Each outer compartment of a sideboard has one fixed shelf for crockery, made of two equal boards, one in front of the other. Design the board; the same piece, turned round, must serve as the other half.

- The walls that hold the shelf are 494 mm apart. Each has a housing 5 mm deep and 15.5 high.
- From the line of the shelf's front edge to the cabinet's rear frame there are 272 mm. Door hardware passes 4 mm in front of that line.
- The shelf is fixed to one wall only, at its front.
- It carries 15 kg spread over its area, with at most 2 mm of sag.
- The room is heated, with 35 to 65% relative humidity. Allow 0.7% movement across the grain of solid wood.
- Four boards go into each cabinet: 1600 a year.

At 135 mm wide, two boards make a 270 mm shelf. Fixed in front, it grows 270 × 0.7% = 1.9 mm backwards, just inside the 2 mm left there.

The board is acacia, 15 mm thick, with the grain along the span. For the pair, I = 270 × 15³ / 12 = 75 900 mm⁴. With E = 10 GPa, 150 N gives 5 × 150 × 494³ / (384 × 10 000 × 75 900) = 0.3 mm.

Its length is 503 mm, so each end enters its housing by 4.5 mm and keeps 0.5 mm of room.

The joining edge has three holes for 6 mm dowels, at the middle and 200 mm either side. This pattern is symmetrical, so the board meets its own copy turned round. The dowels keep the faces level while the edges are glued. Holes 16 mm deep leave 2 mm beyond a 30 mm dowel for glue.

The part in OpenSCAD (millimetres):

```openscad
// Outer shelf board.

$fn = 96;

WIDTH = 1600;
ROOM = 0.5;
OVERHANG = 32;
SIDE = WIDTH / 2 - OVERHANG;
POST = 48;
DRAWER_POST = 42;
OPENING = 2 * (SIDE - POST);
BAY = (OPENING + DRAWER_POST) / 3;
PANEL = 18;
INNER_X = SIDE - PANEL;
HOUSING = 5;
DOWEL_HOLE = [6.1, 16];  // diameter, depth
SHELF_DOWELS = [-200 : 200 : 200];
SHELF_T = 15;
SHELF_BOARD = 135;
SHELF_X = (INNER_X + (BAY + PANEL) / 2) / 2;

span = 2 * (INNER_X - SHELF_X);
eps = 0.01;

module board() {
    length = span + 2 * (HOUSING - ROOM);

    difference() {
        translate([-length / 2, -SHELF_BOARD, -SHELF_T / 2])
            cube([length, SHELF_BOARD, SHELF_T]);

        for (x = SHELF_DOWELS)
            translate([x, eps, 0])
                rotate([90, 0, 0])
                    cylinder(d = DOWEL_HOLE[0], h = DOWEL_HOLE[1] + eps);
    }
}

board();
```
